A fixed toothed plate holds a parking brake lever at the height to which it is lifted. The lever turns about the plate's datum; x is up, y rearward.

1. The lever turns on an 11.8 mm bush at the datum, with 0.2 mm of play.
2. Two 8 mm rivets hold the plate, at (5.5, -59) and (35.5, 53) mm.
3. It runs between guides 5.2 mm apart and needs 0.1 to 0.3 mm of play there.
4. A 5 mm thick pawl rides on the lever. Its nose reaches in to 72 mm from the datum. Its pivot is 97 mm from the datum, 18° ahead of the nose in the lifting direction and 36 mm from it.
5. The nose travels from -75° to -23° and must latch every 3°. Load must draw it in.
6. Tooth load 1.3 kN; pivot load 4.3 kN.
7. Stay within 90 mm of the datum.
8. The press shop has no fine blanking. 150,000 a year.

The teeth take sliding wear and 1.3 kN, so I use C45, hardened and phosphated. At 5 mm the plate keeps 0.2 mm of play between its guides.

Plain blanking leaves too rough an edge for teeth. The plate is blanked with a smooth rim and the teeth are broached into it, between 72 and 75 mm radius. At 3° the pitch is 3.9 mm. The load bears on about 1.6 × 5 mm of flank, or some 160 MPa.

The nose swings out on a path that leans over 30° from the radius. The steep faces lean only 15°, so the load turns the nose inward. Tips and roots are rounded by 0.4 mm. Ahead of the first tooth a plain stretch at root level receives the nose when the lever is down.

The 12 mm pivot hole and both rivet holes sit well in from the edge, with a rounded end about the rear rivet.

CAD program (CadQuery, mm):

```python
"""Sector."""

from math import cos, degrees, radians, sin, tan
import cadquery as cq


def polar(radius, angle):
    return radius * cos(radians(angle)), radius * sin(radians(angle))


SECTOR_RIVET = (8, (22, 2.5), (13, 3))
PIVOT_BORE = 12
PLATE_T = 5
SECTOR_RIVETS = [(5.5, -59), (35.5, 53)]
TIP_R, ROOT_R, TOOTH_ROUND = 75, 72, 0.4
TEETH, TOOTH_PITCH, FIRST_TOOTH = 19, 3, -70.5  # degrees
FACE_LEAN = 15  # degrees from the radius; the nose's path leans more, so load draws the pawl in
END_TOOTH = -77.5
SECTOR_BACK = [(70, -11, 1), (47.5, 2.5, 16), (48.5, 96, 13), (-13.5, 3.5, 13), (-7.5, -72.5, 1)]


def outline(corners):
    """A closed wire through corners (x, y, radius)."""
    points = [cq.Vector(x, y) for x, y, _ in corners]
    sketch = cq.Workplane("XY")
    for i, (_, _, radius) in enumerate(corners):
        corner = points[i]
        back = (points[i - 1] - corner).normalized()
        ahead = (points[(i + 1) % len(points)] - corner).normalized()
        half = back.getAngle(ahead) / 2
        reach = radius / tan(half)
        start, end = corner + back * reach, corner + ahead * reach
        middle = corner + (back + ahead).normalized() * (radius / sin(half) - radius)
        sketch = sketch.lineTo(start.x, start.y) if i else sketch.moveTo(start.x, start.y)
        sketch = sketch.threePointArc((middle.x, middle.y), (end.x, end.y))
    return sketch.close()


face = degrees((TIP_R - ROOT_R) * tan(radians(FACE_LEAN)) / ROOT_R)
tips = [FIRST_TOOTH + k * TOOTH_PITCH for k in range(TEETH)]
rim = [polar(TIP_R, END_TOOTH), polar(ROOT_R, END_TOOTH + face), polar(ROOT_R, FIRST_TOOTH - TOOTH_PITCH + face)]
rim += [corner for tip in tips for corner in (polar(TIP_R, tip), polar(ROOT_R, tip + face))]

result = (
    outline([(*polar(ROOT_R + 1, END_TOOTH - 2), 2), *[(*corner, TOOTH_ROUND) for corner in rim], *SECTOR_BACK])
    .pushPoints([(0, 0)])
    .circle(PIVOT_BORE / 2)
    .pushPoints(SECTOR_RIVETS)
    .circle(SECTOR_RIVET[0] / 2)
    .extrude(PLATE_T / 2, both=True)
)
```
